The drive board of a robot joint needs a lid that also holds it down and takes heat from its transistors. Heights are from the flange of the plate underneath.

That plate has a spigot 48.25 across, up to 2.6, and four M1.6 threaded bosses on a 42.6 circle, every 90° from 45°. The board, 47 across and 1.2 thick, lies on them with its back at 5.3. Transistors at radius 15, at 0°, 90° and 180°, top out at 6.3; each gets a soft thermal pad 13 x 5 x 0.75, to be squeezed to 0.6. They give off about 1 W together.

A socket 14 x 5.4 with 1.4 corners stands at radius 18, 270°, and ends at 13.9. Its last 5 mm must stay free for the plug. Screw heads in the flange reach in to 50.6 across and must stay accessible. Dry indoor use, 1,500 a year.

Heat and light weight point to aluminium; the load is small, so 6061 will do. The cover is turned from bar, its pocket and window are milled, and it is anodised.

It is 50.4 outside, just clear of the flange's screw heads, with a 48.4 bore over the spigot and a wall of 1.0. Inside, a shoulder lands on the board's rim, and four bosses 4.8 across land on it at the screws. The front edge stops 0.2 short of the flange, so the screws clamp the board and not the wall.

The ceiling lies at 6.9, which squeezes the pads to 0.6 over the transistors. The roof is 1.0 thick, so the back comes to 7.9 and leaves 6 mm of socket free. The window is 14.4 x 5.8, 0.2 clear all round.

The M1.6 x 4 screws sit 1.8 deep in 3.0 counterbores and reach 2.0 into the bosses below. Fillets of 2.5 beside the bosses leave room for a cutter.

CAD program (build123d, mm):

```python
"""Rear cover. z = 0 is its front edge, 0.2 above the plate's flange, and z runs toward the back.

Values ending in _AT count from a face near the joint's front; on that scale the flange lies at 52.9.
"""

import math
from build123d import *

BODY_L = 68.8
EDGE, LEAD = 0.15, 0.3  # broken edge, lead-in chamfer
TOOTH_TOP_AT = -8
SMALL_HOLE = 1.8
REAR_SEAT_AT = 50.2
PLATE_FLANGE_T = 2.7
PLATE_WALL_D = 48.4
BOSS_PCD = 42.6
BOSSES = 4
BOSS_ANGLE = 180 / BOSSES
DRIVE_AT = 57
DRIVE_T = 1.2
BACK_AT = TOOTH_TOP_AT + BODY_L
SOCKET_Y, SOCKET_SIZE, SOCKET_CORNER = -18, (14, 5.4), 1.4
COVER_AT = REAR_SEAT_AT + PLATE_FLANGE_T + 0.2
COVER_D, COVER_T, COVER_CHAMFER, COVER_POCKET_D = 50.4, 1, 2, 46
COVER_L = BACK_AT - COVER_AT
COVER_BOSS_D, COVER_FILLET, COVER_COUNTERBORE, COVER_SCREW_SUNK = 4.8, 2.5, 3, 1.8
COVER_SEAT = DRIVE_AT + DRIVE_T - COVER_AT


def polar(r, angle):
    return r * math.cos(math.radians(angle)), r * math.sin(math.radians(angle))


def around(count, first=0):
    return [first + 360 * k / count for k in range(count)]


def broken(*corners):
    """A half section as (radius, z) points, from corners (diameter, z) or (diameter, z, chamfer)."""
    spots, points = [(c[0] / 2, c[1]) for c in corners], []
    for k, (corner, spot) in enumerate(zip(corners, spots)):
        if len(corner) == 2:
            points.append(spot)
            continue
        for other in (spots[k - 1], spots[(k + 1) % len(spots)]):
            share = corner[2] / math.dist(spot, other)
            points.append((spot[0] + (other[0] - spot[0]) * share, spot[1] + (other[1] - spot[1]) * share))
    return points


def section(points):
    """The sketch that a turned piece is revolved from."""
    with BuildSketch(Plane.XZ) as sketch:
        with BuildLine():
            Polyline(*points, close=True)
        make_face()
    return sketch.sketch


REAR_COVER = broken((PLATE_WALL_D, 0, LEAD), (COVER_D, 0, EDGE), (COVER_D, COVER_L, COVER_CHAMFER), (0, COVER_L), (0, COVER_SEAT), (PLATE_WALL_D, COVER_SEAT))
SOCKET_WINDOW = (SOCKET_SIZE[0] + 0.4, SOCKET_SIZE[1] + 0.4, SOCKET_CORNER + 0.2)


def cover_boss(angle):
    """Where the pocket's wall turns into a fillet, into the boss at that angle, into the other fillet, and back."""
    wall, boss, reach = COVER_POCKET_D / 2, BOSS_PCD / 2, COVER_BOSS_D / 2 + COVER_FILLET
    centre, middle = wall - COVER_FILLET, Vector(polar(boss, angle))
    off = math.degrees(math.acos((boss**2 + centre**2 - reach**2) / (2 * boss * centre)))
    enter, leave = (middle + (Vector(polar(centre, angle + way * off)) - middle) * (COVER_BOSS_D / 2 / reach) for way in (-1, 1))
    return polar(wall, angle - off), (enter.X, enter.Y), (leave.X, leave.Y), polar(wall, angle + off)


def cover_pocket():
    """The room over the drive board, between the bosses that clamp it."""
    with BuildSketch() as sketch:
        with BuildLine():
            for a in around(BOSSES, BOSS_ANGLE):
                before, enter, leave, after = cover_boss(a)
                RadiusArc(before, enter, -COVER_FILLET)
                ThreePointArc(enter, polar((BOSS_PCD - COVER_BOSS_D) / 2, a), leave)
                RadiusArc(leave, after, -COVER_FILLET)
                RadiusArc(after, cover_boss(a + 360 / BOSSES)[0], -COVER_POCKET_D / 2)
        make_face()
    return sketch.sketch


with BuildPart() as cover:
    revolve(section(REAR_COVER), Axis.Z)
    extrude(cover_pocket(), amount=COVER_L - COVER_T, mode=Mode.SUBTRACT)
    with BuildSketch():
        with Locations((0, SOCKET_Y)):
            RectangleRounded(*SOCKET_WINDOW)
    extrude(amount=COVER_L, mode=Mode.SUBTRACT)
    with Locations((0, 0, COVER_L)):
        with PolarLocations(BOSS_PCD / 2, BOSSES, BOSS_ANGLE):
            CounterBoreHole(SMALL_HOLE / 2, COVER_COUNTERBORE / 2, COVER_SCREW_SUNK)

result = cover.part
```
